- The arm of a small hand crank on a vacuum valve, joining a rotating grip to a hub.
- Hub: a slot 6.3 mm wide between two cheeks that stand from the axis to 12 mm behind it. A 4.5 mm hole crosses the cheeks 4.5 mm behind the axis and 4 mm above the slot's floor.
- Grip: 14 mm across, turning on a shoulder screw with an M5 thread 6 mm long.
- The valve needs 4.5 Nm to shut, with less than 100 N from the hand.
- Someone may pull with 150 N on a jammed valve; the arm must not stay bent.
- Indoors, handled with clean gloves, near a body baked at 250 °C.
- 600 a year.

With the grip at 73 mm, 4.5 Nm takes 62 N from the hand, and a 150 N pull gives 11 Nm.

The arm is a 6 mm wide bar, to suit the slot, and 8 mm high. Where it leaves the cheeks, 11,000/48 = 229 MPa. That would bend ordinary 304, so the arm is 17-4PH, which yields at around 700 MPa. At the screw's hole only half the height is left. Even with the full moment there, the stress would be 458 MPa.

The outline is laser-cut from 8 mm plate. The outer end widens to a 14 mm disc that matches the grip, with 5 mm fillets leading into it. Two holes are then drilled and tapped in a jig: M5 through the disc for the grip's screw, and M4 across the tail, 4.5 mm behind the axis. Polishing and tumbling leave no edge to catch a glove.

The model, in build123d:

```python
"""Crank arm."""

from build123d import *

HUB_D = 24
ARM_SCREW_Y = -4.5
ARM_R, ARM_W, ARM_T = 73, 6, 8
GRIP_D = 14

with BuildPart() as arm:
    with BuildSketch() as plan:
        with Locations((0, -HUB_D / 2)):
            Rectangle(ARM_W, ARM_R + HUB_D / 2, align=(Align.CENTER, Align.MIN))
        with Locations((0, ARM_R)):
            Circle(GRIP_D / 2)
        fillet(plan.vertices().group_by(Axis.Y)[1], 5)
    extrude(amount=ARM_T)
    with Locations((0, ARM_R)):
        Hole(5 / 2)
    with Locations(Plane.YZ), Locations((ARM_SCREW_Y, ARM_T / 2)):
        Hole(4 / 2)

result = arm.part
```
